A welded stand carries a heavy robot on a concrete floor. Four identical walls cross it under the deck and tie its two sides together.

- The side walls are 12 mm thick and 115 high; their inner faces lie 357 mm either side of the stand's middle.
- The deck's underside lies 115 mm above the tops of the floor anchor plates.
- The two outer walls each stand on one anchor plate, 220 mm wide along the wall, which may pull upward with 25 kN at peak. The plate is 25 mm thick; its two M20 anchor bolts stand 47 mm outside the wall's middle, and it reaches 55 mm beyond them.
- The two inner walls run midway between rows of M20 threads in the deck, 40 mm to either side, which must stay clear.
- The wall is joined for good to deck, sides and anchor plate.
- Foundry floor, dust and scale.
- 4,000 a year.

The neighbours set length and height: 2 × 357 = 714 mm and 115 mm. What is left to choose is the section and how it is made.

I saw the wall from plate in mild steel S235, which welds without preheating at this thickness. It is 12 mm thick like the side walls, so the same fillet weld suits every seam. Over the width of an anchor plate, 25 kN on 220 × 12 mm is 9.5 MPa of straight pull. But the bolts hold 47 mm to one side. A wall that took this moment alone would bend with 25,000 × 47 / (220 × 12² / 6) = 223 MPa, which makes 232 MPa against a yield of 235 and leaves no margin.

So the plate's outer edge must bear on the floor and take the moment. It then presses with 25 × 47 / 55 = 21 kN, and the two bolts hold 25 + 21 = 46 kN. Bed the plates in mortar out to that edge, and tighten each bolt to at least 30 kN before the robot runs. The plate, nine times as stiff as the wall, then leaves it little of the bending.

Between the M20 threads, 40 − 6 − 10 = 24 mm remain on each side, enough for the weld.

The ends are square and the piece has no holes or bevels. It can be turned either way up or round, and one piece serves all four places.

The model, in CadQuery:

```python
"""Cross wall."""

import cadquery as cq

PLINTH_X = 750
PLINTH_HIGH = 170
PLINTH_TOP, PLINTH_WALL, PLINTH_INSET = 30, 12, 6
ANCHOR_THICK = 25
WALL_HIGH = PLINTH_HIGH - PLINTH_TOP - ANCHOR_THICK
CROSS_WALL_LONG = PLINTH_X - 2 * (PLINTH_INSET + PLINTH_WALL)


result = cq.Workplane("XY").box(CROSS_WALL_LONG, PLINTH_WALL, WALL_HIGH, centered=(True, True, False))
```
